A single-bearing alternator is bolted to its engine by this piece, which also centres it. Distances run along the shaft from the engine housing's face (x 0). There the pilot bore is 409.58, with twelve M10 threads on 428.62. The alternator's frame starts at x 136 with a bore of 470 and eight M10 threads on 514. It stands on two rubber mounts of its own at x 370. The engine has feet only at its front, at x -640, so about 1.1 kN of its weight, and the 0.9 kN of the rotor that rests on its flywheel, cross this piece to those mounts. Torque reaction is 700 N m at peak. A fan of 364 turns inside, from x 52 to 112, and must blow its air out sideways. Eight coupling screws on a 333.38 circle near x -35 are put in through the same openings. A finger guard in two halves, 404 inside, wraps the piece from x 26 to 108 and is held by M6 screws on the level centre line at x 45 and 89. Yearly need: 200.

Two flanges of different size joined by an open waist are a natural casting. Cast iron is stiff and damps the engine's shake, and a sand mould suits 200 a year.

The front flange is 451 across and 14 thick, the rear one 538 and 16. Each has a spigot 6 long and 0.1 under its bore. Both spigots are turned in one chucking, so engine and alternator share an axis.

The waist is 404 outside, as the guard asks, and leaves 4 mm beside the heads of the housing's screws. Inside it is 376 at its narrowest, 6 mm clear of the fan, and flares both ways from there.

Four windows from x 34 to 100 let out air and admit the key. The ribs between them are 64 wide and about 12 thick at their thinnest. At 700 N m each takes 0.9 kN sideways, which bends it to about 4 MPa. The two at the sides also share the 2 kN of weight. On one of them the two loads add up to 1.9 kN and about 8 MPa, a small part of what cast iron bears.

The part in OpenSCAD (millimetres):

```openscad
// Adaptor.

$fn = 96;

CLEAR_10 = 11;  // ISO 273, medium
LEAD_IN = 1;
// SAE J617, housing 3
HOUSING_BORE = 409.58;
HOUSING_CIRCLE = 428.62;
HOUSING_D = 451;
HOUSING_SCREWS = 12;
ADAPTOR_D = 404;
ADAPTOR_BORE = 376;
ADAPTOR_FLANGE = 14;
WINDOW_X = [34, 100];
WINDOW_R = 8;
RIB_W = 64;
SCREEN_SCREWS = [45, 89];
BARREL_X = [136, 620];
RING_D = 538;
RING_CIRCLE = 514;
RING_SCREWS = 8;
SHIELD_FLANGE = 16;
SPIGOT = 6;
SPIGOT_PLAY = 0.1;
STATOR_D = 470;
CORE_BACK = 420;
eps = 0.1;

back = BARREL_X[0];
shield_face = back - SHIELD_FLANGE;

// Profiles are lists of [along, diameter].

// A quarter round about [along, diameter], counterclockwise from an angle.
function arc(along, d, r, from, steps = 12) =
    [for (i = [0 : steps]) let (a = from + 90 * i / steps)
        [along + r * cos(a), d + 2 * r * sin(a)]];

// From its chamfered tip to its root on the flange's face.
function spigot(face, way, bore) =
    let (d = bore - SPIGOT_PLAY, tip = face + way * SPIGOT)
    [[tip, d - 2 * LEAD_IN], [tip - way * LEAD_IN, d], [face, d]];

function reversed(points) = [for (i = [len(points) - 1 : -1 : 0]) points[i]];

ADAPTOR_WAIST = concat(
    [[ADAPTOR_FLANGE, HOUSING_D]],
    arc(ADAPTOR_FLANGE + 3, ADAPTOR_D + 2 * 3, 3, 180),
    arc(shield_face - 6, ADAPTOR_D + 2 * 6, 6, 270),
    [[shield_face, RING_D]]
);
ADAPTOR_OUTSIDE = concat(
    spigot(0, -1, HOUSING_BORE),
    [[0, HOUSING_D]],
    ADAPTOR_WAIST,
    [[back, RING_D]],
    reversed(spigot(back, 1, STATOR_D))
);
// as cast: flared for the air, narrowest at the parting
ADAPTOR_INSIDE = [
    [back + SPIGOT, CORE_BACK + 10],
    [back - SHIELD_FLANGE / 2, ADAPTOR_BORE + 2],
    [shield_face - 4, ADAPTOR_BORE],
    [-SPIGOT, ADAPTOR_BORE + 7]
];

// Lays the z axis along x, with x along y.
module along_x() {
    rotate([90, 0, 90]) children();
}

// Revolves a profile about the x axis.
module turn(profile) {
    along_x()
        rotate_extrude($fn = 240)
            polygon([for (p = profile) [p[1] / 2, p[0]]]);
}

// Holes along x on a pitch circle, astride its centre lines.
module circle_holes(from, to, d, pitch_d, count) {
    along_x()
        for (k = [0 : count - 1])
            rotate((k + 0.5) * 360 / count)
                translate([pitch_d / 2, 0, from - eps])
                    cylinder(h = to - from + 2 * eps, d = d);
}

module window_side() {
    linear_extrude(RING_D)
        offset(r = WINDOW_R) offset(delta = -WINDOW_R)
            translate([WINDOW_X[0], RIB_W / 2])
                square([WINDOW_X[1] - WINDOW_X[0], (RING_D - RIB_W) / 2]);
}

// Four openings between the ribs, for the cooling air and for the key that reaches the disc's screws.
module adaptor_windows() {
    for (k = [0 : 3])
        rotate([90 * k, 0, 0])
            intersection() {
                window_side();
                mirror([0, 1, -1]) window_side();
            }
}

module adaptor() {
    difference() {
        turn(concat(ADAPTOR_OUTSIDE, ADAPTOR_INSIDE));
        adaptor_windows();
        circle_holes(0, ADAPTOR_FLANGE, CLEAR_10, HOUSING_CIRCLE, HOUSING_SCREWS);
        circle_holes(shield_face, back, CLEAR_10, RING_CIRCLE, RING_SCREWS);
        for (x = SCREEN_SCREWS)
            translate([x, 0, 0])
                rotate([90, 0, 0])
                    cylinder(h = RING_D, d = 6, center = true);
    }
}

adaptor();
```
